Between two doors in the side of a generator's canopy stands a post. It frames both openings, and carries half of the set's weight when a crane lifts it.

- Depths are from the canopy's outer face, heights from the ground.
- The post stands on the skid at 300 mm and meets the lifting beam at 1,150 mm.
- The door openings begin 77 mm to either side of its middle.
- Each door's seal clips onto a sheet edge that runs round the opening. Sill and header already have theirs at depths of 43 to 45 mm; the sill's ends at a height of 322 mm, the header's starts at 1,130 mm.
- Plates 9.5 mm thick, welded into both ends, take M12 bolts at a depth of 24 mm.
- Latch strikers are welded inside both sides at a height of 724 mm.
- The hook carries 14.7 kN, shared by two posts: 7.35 kN here.
- Outdoors, in rain. 400 a year.

Door frame and lifting tie are one folded channel here, 154 mm wide and 850 mm high. It is laser-cut from 1.9 mm DC01 and powder coated against the rain.

Both sides fold back 45 mm and end in lips turned 20 mm outward. The lips lie in the same plane as the edges of sill and header, so one seal runs round each opening. They run from 322.5 to 1,129.5 mm and stop 0.5 mm short of those edges.

The weakest section is just beyond each end plate, where the lips have stopped. It has 442 mm², with its centroid about 8 mm deep, while the bolts pull at 24 mm. So the post stretches and bends: 7,350 / 442 + 7,350 x 16 x 33 / 61,000 = 17 + 64 = 81 MPa. DC01 can yield from about 140 MPa, so a steady lift is safe, and a jerk on the hook is to be tested.

The post has no holes: end plates and strikers are welded inside, and the front stays smooth.

CAD program (OpenSCAD, mm):

```openscad
// Service post.

$fn = 96;

SKIN = 1.9;
BASE_H = 300;
HEAD_Z = 1150;
JAMB = 45;
LIP = 20;
SILL_H = 22;
POST_W = 154;
BOTH = [-1, 1];

half = POST_W / 2;
deep = JAMB - 2 * SKIN;

// Bends have an inside radius of one thickness.
BEND_IN = SKIN;
BEND_OUT = 2 * SKIN;

// Points on an arc about c, from angle a to angle b.
function arc(c, r, a, b) =
    let (n = $fn / 4)
    [for (i = [0 : n]) c + r * [cos(a + (b - a) * i / n), sin(a + (b - a) * i / n)]];

// The post's folded channel, open toward +x.
module channel() {
    low = [BEND_OUT, -half + BEND_OUT];
    high = [BEND_OUT, half - BEND_OUT];
    polygon(concat(
        [[deep, -half]],
        arc(low, BEND_OUT, 270, 180),
        arc(high, BEND_OUT, 180, 90),
        [[deep, half], [deep, half - SKIN]],
        arc(high, BEND_IN, 90, 180),
        arc(low, BEND_IN, 180, 270),
        [[deep, -half + SKIN]]
    ));
}

// The lip turns outward from the channel's side, which it overlaps by one thickness.
module lip() {
    c = [deep, half + BEND_IN];
    polygon(concat(
        [[deep - SKIN, half]],
        arc(c, BEND_IN, -90, 0),
        [[JAMB - SKIN, half + LIP], [JAMB, half + LIP]],
        arc(c, BEND_OUT, 0, -90),
        [[deep - SKIN, half - SKIN]]
    ));
}

// A door's edge: the lip that carries the seal.
module jamb(s) {
    start = BASE_H + SILL_H + 0.5;
    end = HEAD_Z - LIP - 0.5;
    translate([0, 0, start])
        linear_extrude(end - start)
            mirror([0, s < 0 ? 1 : 0])
                lip();
}

module post(doors) {
    translate([0, 0, BASE_H])
        linear_extrude(HEAD_Z - BASE_H)
            channel();
    for (s = doors)
        jamb(s);
}

union() {
    post(BOTH);
}
```
